A camera drum swings in a fork, and this upper pivot both carries and turns it, with up to 0.9 N m. With z along the pivot from the drum's middle, the drum has a slot 9 x 6 mm, from z 24 down to 21.5, an O-ring round an M3 thread in its floor, and an M3 cap screw that comes down from above. The fork holds a 12 x 18 x 4 bearing from z 28 and, between z 25.35 and 27.35, a fixed O-ring of 1.5 mm cord in a 14.5 mm gland, against water at 1 bar. Above them, at z 33.1, a gear with an 8 mm bore and a 1.5 mm web is clamped by a spring 0.75 mm high and a 0.8 mm circlip, so that it can slip; a cover lies at z 37.5, and 200 pivots are needed a year.

The O-ring stays in the fork and the shaft turns in it, so the land must be hard and smooth. I use 420 stainless, turned from bar, with the land hardened and ground together with the bearing's seat. At 11.84 mm the land squeezes the cord by 11 %, little enough to turn easily. It also lies under the 12 mm seat. A 20 degree lead-in guides it through the ring.

The drum is driven by two flats 5.88 mm apart, which leave 0.12 mm of play in the slot. At 0.9 N m their edges press with about 50 MPa, and the M3 screw clamps the joint, so the play doesn't show.

The screw's head sinks into a 6 mm counterbore from the top, which leaves 0.8 mm of wall at the circlip's groove. A 17 mm flange above the bearing gives the gear its friction face. The top ends at z 37.1, 0.4 mm under the cover.

The model, in FreeCAD:

```python
"""Drive trunnion."""

import FreeCAD as App
import Part
from FreeCAD import Vector
from math import radians, tan

SIDES = (1, -1)
FIT = 0.04
TANG_PLAY = 0.12
SEAL_SLOPE = tan(radians(20))  # of the lead-in for an O-ring, to ISO 3601-2


def span(size, middle=0):
    return middle - size / 2, middle + size / 2


FORK_Z = 32
TRUNNION_TANG = (9, 6)
TANG_DEPTH = 2.5
PAN_BEARING_Z = 28
TRUNNION_LAND = 11.84
TRUNNION_LEAD_IN = 0.6
CLUTCH_Z = 33.1
CLUTCH_WEB = 1.5
CLUTCH_D = 8
SPRING_FITTED = 0.75
CLUTCH_CLIP_Z = CLUTCH_Z + CLUTCH_WEB + SPRING_FITTED
DRUM_Z = 24
TANG_END = DRUM_Z - TANG_DEPTH + 0.2
CLUTCH_R = (CLUTCH_D - FIT) / 2
TRUNNION_SHAFT = [(TRUNNION_LAND / 2 - SEAL_SLOPE * TRUNNION_LEAD_IN, DRUM_Z), (TRUNNION_LAND / 2, DRUM_Z + TRUNNION_LEAD_IN), (TRUNNION_LAND / 2, PAN_BEARING_Z - 0.2),
                  (6, PAN_BEARING_Z + 0.2), (6, FORK_Z), (6.9, FORK_Z)]
CLUTCH_GROOVE, TRUNNION_TOP, TRUNNION_SEAT, TRUNNION_SEAT_D = (CLUTCH_CLIP_Z - 0.1, CLUTCH_CLIP_Z + 0.8), FORK_Z + 5.1, 29.5, 6
DRIVE_TRUNNION = [(1.7, TANG_END), (4.2, TANG_END), (4.5, TANG_END + 0.3), (4.5, DRUM_Z), *TRUNNION_SHAFT, (6.9, FORK_Z + 0.2), (8.5, FORK_Z + 0.2), (8.5, CLUTCH_Z), (CLUTCH_R, CLUTCH_Z),
                  (CLUTCH_R, CLUTCH_GROOVE[0]), *[(3.8, z) for z in CLUTCH_GROOVE], (CLUTCH_R, CLUTCH_GROOVE[1]), (CLUTCH_R, TRUNNION_TOP - 0.3), (CLUTCH_R - 0.3, TRUNNION_TOP),
                  (TRUNNION_SEAT_D / 2, TRUNNION_TOP), (TRUNNION_SEAT_D / 2, TRUNNION_SEAT), (1.7, TRUNNION_SEAT)]


def turn(section):
    """Revolves a half section (radius, z) about z."""
    points = [Vector(0, r, z) for r, z in section]
    half = Part.Face(Part.makePolygon(points + points[:1]))
    return half.revolve(Vector(0, 0, 0), Vector(0, 0, 1), 360)


def slab(z, depth, u, v):
    """Extrudes a rectangle from u[0] to u[1] and v[0] to v[1]."""
    corner = Vector(min(u), min(v), min(z, z + depth))
    return Part.makeBox(abs(u[1] - u[0]), abs(v[1] - v[0]), abs(depth), corner)


trunnion = turn(DRIVE_TRUNNION)
for s in SIDES:  # flats that drive the drum
    trunnion = trunnion.cut(slab(DRUM_Z, -TANG_DEPTH, span(10), (s * (TRUNNION_TANG[1] - TANG_PLAY) / 2, s * 6)))

result = trunnion.removeSplitter()
Part.show(result)
```
